Eight live pins stand inside a steel trunking casing, and a plug closes round them. One insulator, 10,000 a year, holds the pins and guides the plug. Depths are from the casing's open end, the rest from the pins' centre.
- Casing: 44.4 mm high inside, 20.7 mm free in front; an earth spring rests on the insulator's back, at 20.3 mm
- Pins: 4 mm, 10 mm pitch, two columns 26 mm apart; tips at 21 mm; 90° cone widening to a 7.3 mm collar at 41.5 mm
- Plug: two tongues 11.3 × 40.7 mm, 37.5 mm deep, bridged at the top by a 3.7 mm key; must not enter upside down; its central 6 mm post, with a 2 mm bore, stops at 0 with 150 N
- Upright 10 mm spacer at 47 mm, 1.5 mm behind centre, fitted last
- Cover at 59 mm: sponge squeezed to 2 mm; 2.9 mm screws 10 mm above and below centre, driven from the front; latches 9.8 mm wide behind each collar, which mustn't spread
- 400 V; 12 mm test finger kept off the pins

The pins need an insulator that stays stiff and true to size beside warm metal, so I mould it in flame-retardant PBT with 30% glass.

Two slots, 11.6 × 41 mm and 39 mm deep, give the tongues 0.15 mm a side. A 4 mm keyway at the top only stops an inverted plug. I estimate that the test finger wedges about 18 mm in, short of the pins.

Each pin's cone seats in a funnel in the 2.5 mm floor. A 1 mm boss round each hole lengthens the surface path between pins from 5.8 to 7.8 mm. Behind the floor, pockets 10 mm wide keep the latches from spreading.

Between the slots, two ways 11.2 mm wide admit the screwdriver. The 1.4 mm web between them meets the plug's post on both sides of its bore: 150 / ((6 − 2) × 1.4) = 27 N/mm². The ways open into a 10.4 mm wide window, whose 1.4 mm rear wall carries the screw heads. The spacer then drops in ahead of them.

The outside and the slots taper alike by 0.5°, so the walls between them stay even.

The part in CadQuery (millimetres):

```python
"""Stub carrier: the insulator that holds the pins, here called stubs. Each stub's cone seats in a funnel.

x is the depth from the casing's open end, y runs from the casing's middle toward the back, and z runs up.
The pins' centre lies at y = -1.5, z = 0.
"""

import cadquery as cq

DRAFT, ROOT_R = 0.5, 0.4  # of all mouldings
RAIL = 46
RAIL_HOLE_X = 47
SPACER_D = 10
SPACER_PLAY = 0.2
POLES_Y, COLUMN_PITCH, POLE_PITCH = -1.5, 26, 10
COLUMNS = [(POLES_Y + side * COLUMN_PITCH / 2, 0) for side in (-1, 1)]
POLES = [(y, (1.5 - row) * POLE_PITCH) for y, _ in COLUMNS for row in range(4)]
TONGUE_W = 11.3
TONGUE_H = 40.7
TONGUE_R = 2
KEY_T = 3.7
STUB_HOLE_D = 4.2
STUB_COLLAR_D = 7.3
CARRIER_W, CARRIER_H, CARRIER_L, CARRIER_R, CARRIER_FLOOR, CARRIER_WALL = 40.6, 43.8, 57, 3, 2.5, 1.4
SLOT_PLAY, SLOT_L, BOLT_WAY_W, POCKET_W, POCKET_H, POCKET_R = 0.15, 39, 11.2, 10, 8, 1
STUB_BOSS_D, STUB_BOSS_H = 7, 1
SCREW_CLEAR = 3.2
SCREWS = [(POLES_Y, z) for z in (-10, 10)]
COLLAR_X = SLOT_L + CARRIER_FLOOR
ABOVE_BELOW = (0, 180)  # turns about x that cut the window's upper and lower halves


def edges_at(body, x):
    """All the body's edges in the plane at x."""
    return body.edges(cq.selectors.BoxSelector((x - 0.01, -RAIL, -RAIL), (x + 0.01, RAIL, RAIL)))


def rounded_rects(points, width, height, radius):
    """Rectangles with rounded corners, centred on the points."""
    return cq.Sketch().push(points).rect(width, height).reset().vertices().fillet(radius).reset()


def plug_section(margin=0):
    """Two tongues and the key that bridges them at the top: it butts on the insulator when the plug is upside down."""
    outer = (COLUMN_PITCH + TONGUE_W) / 2 + margin
    inner = (COLUMN_PITCH - TONGUE_W) / 2 - margin
    top = TONGUE_H / 2 + margin
    key = TONGUE_H / 2 - KEY_T - margin
    points = [
        (POLES_Y - outer, -top),
        (POLES_Y - inner, -top),
        (POLES_Y - inner, key),
        (POLES_Y + inner, key),
        (POLES_Y + inner, -top),
        (POLES_Y + outer, -top),
        (POLES_Y + outer, top),
        (POLES_Y - outer, top),
    ]
    return cq.Sketch().polygon(points + points[:1]).vertices().fillet(TONGUE_R).reset()


def spacer_room():
    """The upper half of the carrier's cross window; the heads of the carrier screws stand behind the spacer."""
    front = RAIL_HOLE_X - SPACER_D / 2 - SPACER_PLAY
    back = CARRIER_L - CARRIER_WALL
    section = rounded_rects([((front + back) / 2, 0)], back - front, SPACER_D + 2 * SPACER_PLAY, ROOT_R)
    return cq.Workplane("XY").placeSketch(section).extrude(RAIL / 2, taper=-DRAFT)


way = TONGUE_H / 2 + SLOT_PLAY - CARRIER_WALL / 2
carrier = (
    cq.Workplane("YZ")
    .placeSketch(rounded_rects([(POLES_Y, 0)], CARRIER_W, CARRIER_H, CARRIER_R))
    .extrude(CARRIER_L, taper=DRAFT)
)
carrier = carrier.cut(cq.Workplane("YZ").placeSketch(plug_section(SLOT_PLAY)).extrude(SLOT_L, taper=DRAFT))
carrier = edges_at(carrier, SLOT_L).fillet(ROOT_R)

# ways for the screwdriver; the web between meets the plug's post
for side, height in ((1, way - KEY_T - 2 * SLOT_PLAY - CARRIER_WALL), (-1, way)):
    section = rounded_rects([(POLES_Y, side * (CARRIER_WALL + height) / 2)], BOLT_WAY_W, height, POCKET_R)
    carrier = carrier.cut(cq.Workplane("YZ").placeSketch(section).extrude(RAIL_HOLE_X, taper=DRAFT))

for turn in ABOVE_BELOW:
    carrier = carrier.cut(spacer_room().rotate((0, 0, 0), (1, 0, 0), turn))

poles_zy = [(z, y) for y, z in POLES]
carrier = carrier.cut(
    cq.Workplane("ZY", origin=(CARRIER_L, 0, 0))
    .placeSketch(rounded_rects(poles_zy, POCKET_H, POCKET_W, POCKET_R))
    .extrude(CARRIER_L - COLLAR_X, taper=DRAFT)
)

# bosses lengthen the seats and the creepage
carrier = carrier.union(
    cq.Workplane("ZY", origin=(SLOT_L, 0, 0))
    .pushPoints(poles_zy)
    .circle(STUB_BOSS_D / 2)
    .extrude(STUB_BOSS_H, taper=2)
)

carrier = (
    carrier.copyWorkplane(cq.Workplane("YZ", origin=(COLLAR_X, 0, 0)))
    .pushPoints(POLES)
    .cskHole(STUB_HOLE_D, STUB_COLLAR_D, 90, depth=CARRIER_FLOOR + STUB_BOSS_H)
)
carrier = (
    carrier.copyWorkplane(cq.Workplane("YZ", origin=(CARRIER_L, 0, 0)))
    .pushPoints(SCREWS)
    .hole(SCREW_CLEAR)
)

result = carrier
```
